- The bench stands on these: one at each end of its two floor tubes.
- Floor tube: 38 mm round steel, sawn square and powder coated, lying level. The tube itself must not touch the floor.
- Datum: the tube's end. A wire loop is welded round one of the tubes from about 48 mm inward.
- Load: up to 1.5 kN straight down on each at the proof load, plus sideways pushes as the user moves.
- Floors are wood, tile and carpet. It must not scratch them, and should resist creeping.
- It must stay on when the bench is dragged.
- Quantity: 120,000 a year, four to a bench.

Grip on the floor and grip on the tube both point to a soft material, so this is a TPE sleeve with a closed end.

It covers 31 mm of the tube, well clear of the loop. The outside is 43 mm across, which lifts the tube 2.5 mm off the floor. The bore is 37.2 mm, stretched over the 38 mm tube, and two inner rings stand 0.4 mm further in to hold it when the bench is dragged.

The wall is 2.9 mm. Eighteen grooves, 1 mm deep and 2 mm wide, divide the outside into ribs, so whichever way the cap is turned, ribs rest on the floor and no marking is needed at assembly.

The end is 3 mm thick, with a raised 34 mm disc that makes it 4 mm. The outside curves in 2 mm toward it, which eases the edge but does not round it off: side and end still meet in a plain corner of about 107°, and the disc's 1 mm step is square. Only the softness of the TPE spares a toe there. That curve thins the wall to about 1.7 mm beside the tube's rim. It carries no floor load there, but the tube must be well deburred.

CAD program (CadQuery, mm):

```python
"""Foot cap. The tube's end seats on z = 0."""

import cadquery as cq

SOFT_GRIP, RING_H, RING_PITCH = 0.8, 0.4, 5  # interference on the tube's diameter, and the grip rings' height and spacing
FOOT_D = 38
CAP_D, CAP_L, CAP_END, CAP_DISC, CAP_RIBS, CAP_GROOVE, CAP_GROOVE_W = 43, 35, 4, 34, 18, 1, 2
CAP_BORE = FOOT_D - SOFT_GRIP  # stretched over the tube

r, rim, face = CAP_D / 2, CAP_END - CAP_L, CAP_END - CAP_GROOVE
body = (
    cq.Workplane("XZ")
    .moveTo(0, face)
    .lineTo(0, rim)
    .lineTo(r, rim)
    .lineTo(r, rim / 3)
    .tangentArcPoint((r - 2 * CAP_GROOVE, face), relative=False)
    .close()
    .revolve(360, (0, 0, 0), (0, 1, 0))
)
grooves = (
    cq.Workplane("XY")
    .polarArray(r, 180 / CAP_RIBS, 360, CAP_RIBS)
    .rect(2 * CAP_GROOVE, CAP_GROOVE_W)
    .extrude(CAP_L, both=True)
)
disc = cq.Workplane("XY").circle(CAP_DISC / 2).extrude(CAP_END)
bore = cq.Workplane("XY").circle(CAP_BORE / 2).extrude(-CAP_L)
rings = (
    cq.Workplane("XZ")
    .pushPoints([(CAP_BORE / 2 + RING_H, rim + k * RING_PITCH) for k in (1, 2)])
    .circle(2 * RING_H)
    .revolve(360, (0, 0, 0), (0, 1, 0))
)

result = body.cut(grooves).union(disc).cut(bore).union(rings)
```
